Every line into a robot's cast base passes one plate, which closes a window at y ±104, z 40 to 166 (from the base's centre line and sole) and is held by M6 screws at y −114, 0 and 114, z 30 and 176, on a flat face reaching y ±130 and z 5 to 190. It carries a power connector at (−72, 103), with a 34 by 111 mm body and M4 screws 32 by 130 apart; a signal connector at (−18, 103), 34 by 64, screws 32 by 83 apart; a 74 mm square battery box at (58, 120), with four screws on a 108 circle; an M16 × 1 air union at (84, 58); and inside, an earth bar on M4 screws at (−34, 50) and (54, 50). The M4 × 8 screws outside pass 4 mm flanges, plugs pull with about 100 N, flour dust settles on everything, and 1,200 plates are needed a year.

The power connector's screws sit at z 38 and 168, over the base's frame and not over the window, so they must end inside the plate. An M4 × 8 screw through a 4 mm flange bites 4 mm; a 6 mm plate holds that with 2 mm to spare.

Steel DC01 is laser-cut to 248 by 166 mm with 8 mm corners. The openings are 36 by 113, 36 by 66 and 75 square, which leaves each body 0.5 to 1 mm all round. The M4 and M16 × 1 holes are tapped in the plate itself, so no nut has to be held inside the base. The six M6 holes are plain, 6.6 mm.

The plate is tumbled, then zinc plated and not painted, because the earth bar needs bare metal to bear on.

The part in build123d (millimetres):

```python
"""Connector plate, lying flat: x and y here are the base's y and z, and z rises outward from the base's face."""

import math
from dataclasses import dataclass, replace
from build123d import *

PITCH = {4: 0.7, 5: 0.8, 6: 1, 8: 1.25, 10: 1.5, 12: 1.75, 16: 2, 20: 2.5}  # ISO 261, coarse; the air union's hole is M16 x 1
CLEARANCE = {4: 4.5, 5: 5.5, 6: 6.6, 8: 9, 10: 11, 12: 13.5, 16: 17.5, 20: 22}  # ISO 273
CENTRE = (0, 0)


def polar(radius, angle, centre=CENTRE):
    return centre[0] + radius * math.cos(math.radians(angle)), centre[1] + radius * math.sin(math.radians(angle))


def circle_of(count, d, start=0, centre=CENTRE):
    return tuple(polar(d / 2, start + 360 * k / count, centre) for k in range(count))


def box_of(u0, u1, v0, v1, radius=0):
    return [(u0, v0, radius), (u1, v0, radius), (u1, v1, radius), (u0, v1, radius)]


def square_of(side, radius, centre=CENTRE):
    return box_of(centre[0] - side / 2, centre[0] + side / 2, centre[1] - side / 2, centre[1] + side / 2, radius)


def grid_of(us, vs):
    return tuple((u, v) for u in us for v in vs)


@dataclass(frozen=True)
class Screws:
    """A pattern of cap screws: the heads bear at level seat, the thread begins at level face."""
    axis: str
    spots: tuple
    size: int
    length: int
    seat: float
    face: float
    countersunk: bool = False

    @property
    def way(self):
        return 1 if self.face > self.seat else -1

    @property
    def thread_end(self):
        return self.seat + self.way * math.ceil(self.length + 1.6 * PITCH[self.size])

    def on(self, axis, centre=CENTRE, level=0):
        """A unit's pattern in the frame of the link that carries the unit."""
        spots = tuple((u + centre[0], v + centre[1]) for u, v in self.spots)
        return replace(self, axis=axis, spots=spots, seat=self.seat + level, face=self.face + level)


BASE_REAR = 300
PANEL_OUTLINE, PANEL = box_of(-124, 124, 20, 186, 8), 6
PANEL_SCREWS = Screws("x", grid_of((-114, 0, 114), (30, 176)), 6, 16, BASE_REAR + PANEL, BASE_REAR)
POWER_SOCKET, SIGNAL_SOCKET = ((-72, 103), 130), ((-18, 103), 83)  # place, and pitch of the screws: housings of size 24B and 10B


def socket_holes(pitch):
    return grid_of((-16, 16), (-pitch / 2, pitch / 2))


SOCKET_SCREWS = Screws("x", tuple((y + u, z + v) for (y, z), pitch in (POWER_SOCKET, SIGNAL_SOCKET) for u, v in socket_holes(pitch)),
                       4, 8, BASE_REAR + PANEL + 4, BASE_REAR + PANEL)
BATTERY_SPOT, AIR_INLET = (58, 120), (84, 58)
BATTERY_HOLES = circle_of(4, 108, 45)
BATTERY_SCREWS = replace(SOCKET_SCREWS, spots=BATTERY_HOLES).on("x", BATTERY_SPOT)
EARTH_BAR = (100, 12)
EARTH_BAR_SPOT = (10, 50)
EARTH_BAR_SCREWS = Screws("x", grid_of((-44, 44), (0,)), 4, 16, BASE_REAR - EARTH_BAR[1], BASE_REAR)
CUTS = []  # the machined features of the pieces built so far, for their programs


def note(kind, **sizes):
    CUTS.append({"kind": kind, **sizes})


def point(axis, spot, level):
    u, v = spot[:2]
    return Vector({"x": (level, u, v), "y": (u, level, v), "z": (u, v, level)}[axis])


def across(axis, level):
    return {"x": Plane.YZ.offset(level), "y": Plane.XZ.offset(-level), "z": Plane.XY.offset(level)}[axis]


def place(axis, spot=CENTRE, level=0, way=1, turn=0):
    """Stands a piece on a spot, with its z along the axis (way -1: against it) and its x at an angle."""
    return Plane(point(axis, spot, level), point(axis, polar(1, turn), 0), point(axis, CENTRE, way)).location


def neighbours(corners):
    """Each corner with its radius and the directions to the corners before and after it."""
    spots = [Vector(c[:2]) for c in corners]
    return [(p, c[2] if len(c) > 2 else 0, (spots[k - 1] - p).normalized(), (spots[(k + 1) % len(spots)] - p).normalized())
            for k, (p, c) in enumerate(zip(spots, corners))]


def sketch(plane, corners):
    turns = []
    for p, radius, back, ahead in neighbours(corners):
        half = math.radians(back.get_angle(ahead)) / 2
        reach = radius / math.tan(half)
        crown = p + (back + ahead).normalized() * (radius / math.sin(half) - radius) if radius else None
        turns.append((p + back * reach, crown, p + ahead * reach))
    with BuildSketch(plane) as drawn:
        with BuildLine():
            for k, (start, crown, end) in enumerate(turns):
                Line(turns[k - 1][2], start)
                if crown is not None:
                    ThreePointArc(start, crown, end)
        make_face()
    return drawn.sketch.face()


def prism(axis, corners, start, end, mode=Mode.ADD):
    extrude(sketch(across(axis, start), corners), abs(end - start), dir=point(axis, CENTRE, end - start).normalized(), mode=mode)


def revolved(axis, spot, profile, mode=Mode.ADD):
    """A profile of (radius, level) corners, turned about the axis through a spot."""
    origin, along, out = point(axis, spot, 0), point(axis, CENTRE, 1), point(axis, (1, 0), 0)
    revolve(sketch(Plane(origin, out, out.cross(along)), profile), Axis(origin, along), mode=mode)


def sunk(axis, spots, profile):
    """Cuts the same round recess at each spot."""
    with BuildPart() as recess:
        revolved("z", CENTRE, profile)
    with Locations(*[place(axis, spot) for spot in spots]):
        add(recess.part, mode=Mode.SUBTRACT)


def drilled(axis, spots, d, start, end, kind="drill"):
    sunk(axis, spots, [(0, start), (d / 2, start), (d / 2, end), (0, end)])
    note(kind, axis=axis, spots=spots, d=d, start=start, end=end)


def blind(axis, spots, d, start, end, pilot, beyond, kind):
    """A tapped or reamed hole, whose pilot goes on and ends in the drill's point."""
    way = math.copysign(1, end - start)
    floor = end + way * beyond
    tip = floor + way * pilot / 2 * math.tan(math.radians(20))
    sunk(axis, spots, [(0, start), (d / 2, start), (d / 2, end), (pilot / 2, end), (pilot / 2, floor), (0, tip)])
    note(kind, axis=axis, spots=spots, d=d, start=start, end=end, tip=tip)


def tap_drill(size):
    return round(size - PITCH[size] + 0.01, 1)


def threaded(axis, spots, size, start, end, through=False):
    if through:
        drilled(axis, spots, size, start, end, "tap")
    else:
        blind(axis, spots, size, start, end, tap_drill(size), 2 * PITCH[size], "tap")


def pierced(spots, d, thickness):
    with Locations(*[(u, v, thickness / 2) for u, v in spots]):
        Cylinder(d / 2, thickness, mode=Mode.SUBTRACT)


with BuildPart() as plate:
    prism("z", PANEL_OUTLINE, 0, PANEL)
    for (y, z), pitch in (POWER_SOCKET, SIGNAL_SOCKET):
        prism("z", box_of(y - 18, y + 18, z - pitch / 2 + 8.5, z + pitch / 2 - 8.5, 3), 0, PANEL, Mode.SUBTRACT)
    prism("z", square_of(75, 18, BATTERY_SPOT), 0, PANEL, Mode.SUBTRACT)
    pierced(PANEL_SCREWS.spots, CLEARANCE[6], PANEL)
    threaded("z", [AIR_INLET], 16, PANEL, 0, through=True)
    threaded("z", SOCKET_SCREWS.spots + BATTERY_SCREWS.spots + EARTH_BAR_SCREWS.on("x", EARTH_BAR_SPOT).spots, 4, PANEL, 0, through=True)

result = plate.part
```
